Some sawdust travels round with the band and drops off the lower wheel. Your part is the false floor that leads it to the extraction port at the bottom of the wheel housing.

From the wheel's axis (x = 0), the housing's front (y = 0) and the floor (z = 0), the space runs from x = -264 to 303 and y = 3 to 192. The base lies at z = 47. The port is a 96 mm hole in the back wall, centred on x = 220, z = 133. A 14 mm square hinge bar stands upright in the front left corner, from y = 0. The right-hand corners are bends of 3 mm inner radius. The motor pulley and its belt reach down to z = 220 at x = 0.

Nothing but dust and moving air loads it. The door has a baffle of its own that laps over yours from above. Yearly quantity: 500.

Left open, the housing would fill with dust up to the port's lower edge, 38 mm above the base, and the far left corner would never be cleared. A sheet across the full depth closes that space off.

It falls from z = 232 at the column to z = 105, then runs level for 138 mm. The level part begins 7 mm before the port, so it passes the whole port at one height, with over 80% of the opening above it. The slope is only 16.5°. Dust won't slide on that by itself, so the extractor's air has to sweep it along. In return, the sheet stays over 50 mm clear of the belt.

As it carries only dust, 2 mm S235 is enough, laser-cut, bent once and welded in. One notch goes round the hinge bar with about 1 mm of play, and two small ones clear the housing's bends.

The model, in CadQuery:

```python
"""Baffle."""

from math import atan2, cos, degrees, sin, tan
import cadquery as cq

COLUMN_X = (-474, -264)
INNER, SIDE, DEPTH, WALL = COLUMN_X[1], 306, 195, 3  # the housing spans INNER to SIDE
REAR = DEPTH - WALL  # inner face of the back wall
HINGE_BAR = 14
DECK_Z = 815
BAFFLE_T = 2
BAFFLE = [(INNER, 232), (165, 105), (SIDE - WALL, 105)]

(x0, z0), (x1, z1), (x2, z2) = BAFFLE
slope = atan2(z0 - z1, x1 - x0)
bend = (x1 + BAFFLE_T * tan(slope / 2), z1 + BAFFLE_T)  # upper corner of the bend
upper = [(x2, z2 + BAFFLE_T), bend, (x0 + BAFFLE_T * sin(slope), z0 + BAFFLE_T * cos(slope))]
middle = (WALL + REAR) / 2

baffle = (
    cq.Workplane("XZ")
    .workplane(offset=-WALL)
    .polyline(BAFFLE + upper)
    .close()
    .extrude(-(REAR - WALL))
    .edges(cq.selectors.NearestToPointSelector((x1, middle, z1)))
    .fillet(2 * BAFFLE_T)
    .edges(cq.selectors.NearestToPointSelector((bend[0], middle, bend[1])))
    .fillet(BAFFLE_T)
)

# round the hinge bar
hinge_notch = (
    cq.Workplane("XY")
    .box(2 * HINGE_BAR + 4, 2 * HINGE_BAR + 2, 10)
    .rotate((0, 0, 0), (0, 1, 0), degrees(slope))
    .translate((x0, 0, z0))
)
corner_notches = (
    cq.Workplane("XY")
    .pushPoints([(SIDE - WALL, y) for y in (WALL, REAR)])
    .rect(8, 8)
    .extrude(DECK_Z)
)

result = baffle.cut(hinge_notch).cut(corner_notches)
```
